- Fills the gap between the flat top of a drone's battery case and the circuit board of a computer above it. It must keep the board's soldered points off the case and stop rattle.
- Gap: 4 mm. Datum: the case's centre; x along the case.
- Case top: 83 x 42 mm. A soft jacket, 4 mm thick, surrounds it at the same height, except at the +x end.
- Four lugs bridge the gap at x = −19 and 39. Each is 7.5 mm wide and runs from 15 to 28 mm either side of the centreline.
- From x = 36 a strap stands 2.2 mm above the case. The computer's memory card goes in at that end too.
- Battery warmth, vibration at 117 to 175 Hz. One a year.

The piece must give way under soldered points and not conduct. Foam sheet does both, and 4 mm sheet fills the gap without pressing the board up. One piece is cut by knife from a flat outline.

The outline is 50 mm wide and starts at x = −45.5 with 6 mm corners, so it also covers the top edge of the jacket. Two notches, 8.5 mm wide, leave 0.5 mm round the lugs at x = −19 and let the lid drop in from above before the computer goes on.

At the other end it stops square at x = 34.75. That is half a millimetre before the second pair of lugs and more than 1 mm before the strap, so the strap can be threaded and the memory card changed with the lid in place.

The part in build123d (millimetres):

```python
"""Battery lid. Lies between the case and the computer, and ends short of the strap and the memory card."""

from build123d import *

BLOCK_L = 91
BLOCK_W = 50
BLOCK_R = 6
FOAM_T = 4
EAR_D = 7.5
EAR_ROOT = 15
PI_HOLES = [(x, y) for y in (24.5, -24.5) for x in (-19, 39)]

with BuildPart() as lid:
    with BuildSketch():
        RectangleRounded(BLOCK_L, BLOCK_W, BLOCK_R)
        with Locations((PI_HOLES[1][0] - EAR_D / 2 - 0.5, 0)):
            Rectangle(BLOCK_L, BLOCK_W, align=(Align.MIN, Align.CENTER), mode=Mode.SUBTRACT)
        with Locations(*PI_HOLES[::2]):
            Rectangle(EAR_D + 1, 2 * (PI_HOLES[0][1] - EAR_ROOT) + 1, mode=Mode.SUBTRACT)
    extrude(amount=FOAM_T)

result = lid.part
```
